We need one panel a year to close the rear of a tracked robot 724 mm wide while letting a 254 mm foam ball in and out over a crest 71 mm above the floor, between two walls 280 mm apart. From the centreline on the floor, in mm (x,z), it joins four side plates through tapped M5 brackets at x ±270 and ±338, each at z 260 and 293; an arm's gearmotor bracket bolts on with M5 at (−215,272) and (−215,292), and a position switch with M4 at (−252,300). The motor can load its bracket with 44 N m in stall, an intake roller pushes balls sideways along the panel's outer face to the opening, other robots may ram it, and nothing may stand higher than 400 mm.

The ball needs a way through the middle, and the motor bracket needs stiff material beside it. I cut the panel from 6 mm 6061-T6 plate by laser, drill the screw holes and round the outer face's edges with a router.

The opening is as wide as the walls, 280 mm, and ends in a half circle with its crown at 338 mm. A ball on the crest tops out at 325 mm, so 13 mm remain. The opening runs out through the lower edge, so no sill stands in the ball's way. But a ball on the floor is widest at 127 mm, 3 mm below the panel's lower edge, so the roller drags it along that edge and round the opening's. Pressed in by little more than 1 mm, the foam also rubs over the edges of the windows, which start at 144 mm. Square edges could tear the foam there, so all edges of the outer face but the screw holes' are rounded to 2 mm. The rounding runs right round the panel, whose four outer corners have a 5 mm radius to let it pass.

That leaves the two halves joined only over the top. A 28 mm wide arch carries on round the opening to 366 mm, and 10 mm fillets blend it into the 312 mm top edge.

The motor can put its 44 N m on the bracket either way. Pressing the arm down, it tips the bracket about its heel at z 246, and the upper screw pulls with about 725 N. Lifting the arm, it tips the bracket about its top at z 304, and the lower screw, only 32 mm from there, pulls with about 1200 N. The plate therefore stays solid round those screws. The triangular windows, between 10 mm ribs, lie lower down, from 144 to 242 mm.

The model, in FreeCAD:

```python
"""Rear plate, drawn lying down: x runs from the centreline, y is the height above the floor (the brief's z), and z = 0 is the outer face."""

import math
import FreeCAD as App
import Part
from FreeCAD import Vector

PLATE = 6
BRACKET = 4
CLEAR = {4: 4.5, 5: 5.5, 6: 6.6, 8: 9}
HALF_W = 362
TOP = 312
TRACK_GAP = 62
OUTER = HALF_W - PLATE  # inboard face of the outer plate
INNER = OUTER - TRACK_GAP - PLATE  # inboard face of the inner plate
TAIL = 130
ANGLE_Z = 248
ANGLE_HOLE = 18
ANGLE_SCREWS = (260, 293)
ANGLE_XS = [(s * (x - ANGLE_HOLE), z) for s in (-1, 1) for x in (OUTER, INNER) for z in ANGLE_SCREWS]
WALL_X = 140  # inside face of the hopper walls
RIB = 10
BALL_EDGE = 2  # rounding of the outer face's edges, which the foam ball rubs over
ARCH_Z, ARCH_R = 198, 168  # the rear plate's arch over the ball's way in: its centre and outside
REAR_BAR_X = 266  # inside face of the bar
REAR_PG_X = -238  # the gearbox's face
MOUNT_SCREW = 27
MOUNT_SCREW_ZS = (272, 292)
HOME_Z, HOME_SIZE, HOME_GAP = 300, (9, 28, 18), 1.5  # each home switch looks at a steel screw that stands out of its arm
FLAG_L = 8
HOME_REAR = (-REAR_BAR_X + FLAG_L + HOME_GAP + HOME_SIZE[0] / 2, HOME_Z)
X, Z = Vector(1, 0, 0), Vector(0, 0, 1)


def rounded(points, r):
    """A face through corners (u, v), rounded with radius r."""
    corners, turns = [Vector(u, v, 0) for u, v in points], []
    for k, at in enumerate(corners):
        a, b = corners[k - 1] - at, corners[(k + 1) % len(corners)] - at
        half = a.getAngle(b) / 2
        reach = min(r / math.tan(half), 0.48 * a.Length, 0.48 * b.Length)
        a.normalize()
        b.normalize()
        middle = (a + b).normalize() * (reach * (1 - math.sin(half)) / math.cos(half))
        turns.append((at + a * reach, at + middle, at + b * reach))
    edges = []
    for before, (start, middle, end) in zip(turns[-1:] + turns, turns):
        edges.append(Part.LineSegment(before[2], start).toShape())
        edges.append(Part.Arc(start, middle, end).toShape())
    return Part.Face(Part.Wire(edges))


def truss(u0, u1, v0, v1, ribs):
    """Triangular windows between zigzag ribs that fill a rectangle."""
    step = (u1 - u0) / ribs
    shift = RIB / 2 * math.hypot(step, v1 - v0) / (v1 - v0)
    rise = shift * (v1 - v0) / step
    windows = []
    for k in range(ribs + 1):
        u, (base, tip, way) = u0 + k * step, ((v0, v1, 1), (v1, v0, -1))[k % 2]
        windows.append(rounded([(u - step + shift if k else u, base), (u + step - shift if k < ribs else u, base), (u, tip - way * rise)], 6))
    return windows


def holes(d, points):
    return [Part.makeCylinder(d / 2, PLATE + 2, Vector(x, y, -1)) for x, y in points]


def line(x0, y0, x1, y1):
    return Part.LineSegment(Vector(x0, y0, 0), Vector(x1, y1, 0)).toShape()


def arc(r, x, y, start, end):
    return Part.makeCircle(r, Vector(x, y, 0), Z, start, end)


MOUNT_SCREW_AT = [(REAR_PG_X - BRACKET + MOUNT_SCREW, z) for z in MOUNT_SCREW_ZS]

# The opening that the ball comes in by, under the arch's crown
FOOT_R, CORNER_R, BLEND_R = 6, 5, 10  # corner radii stay well above BALL_EDGE, which runs round them
blend_y = TOP + BLEND_R
blend_x = math.sqrt((ARCH_R + BLEND_R) ** 2 - (blend_y - ARCH_Z) ** 2)
blend_angle = math.degrees(math.atan2(blend_y - ARCH_Z, blend_x))
half = [
    line(WALL_X, ARCH_Z, WALL_X, TAIL + FOOT_R),
    arc(FOOT_R, WALL_X + FOOT_R, TAIL + FOOT_R, 180, 270),
    line(WALL_X + FOOT_R, TAIL, HALF_W - CORNER_R, TAIL),
    arc(CORNER_R, HALF_W - CORNER_R, TAIL + CORNER_R, 270, 360),
    line(HALF_W, TAIL + CORNER_R, HALF_W, TOP - CORNER_R),
    arc(CORNER_R, HALF_W - CORNER_R, TOP - CORNER_R, 0, 90),
    line(HALF_W - CORNER_R, TOP, blend_x, TOP),
    arc(BLEND_R, blend_x, blend_y, 180 + blend_angle, 270),
]
arch = arc(ARCH_R, 0, ARCH_Z, blend_angle, 180 - blend_angle)
opening = arc(WALL_X, 0, ARCH_Z, 0, 180)
outline = Part.Face(Part.Wire(half + [arch] + [e.mirror(Vector(), X) for e in reversed(half)] + [opening]))
plate = outline.extrude(Vector(0, 0, PLATE))

windows = []
for w in truss(WALL_X + 16, HALF_W - 16, TAIL + 14, ANGLE_Z - 6, 3):
    w.translate(Vector(0, 0, -1))
    windows.append(w.extrude(Vector(0, 0, PLATE + 2)))
plate = plate.cut(windows + [w.mirror(Vector(), X) for w in windows])

plate = plate.makeFillet(BALL_EDGE, [e for e in plate.Edges if e.BoundBox.ZMax < 0.01])  # all but the screw holes
plate = plate.cut(holes(CLEAR[4], [HOME_REAR]) + holes(CLEAR[5], ANGLE_XS + MOUNT_SCREW_AT))

result = plate
Part.show(result)
```
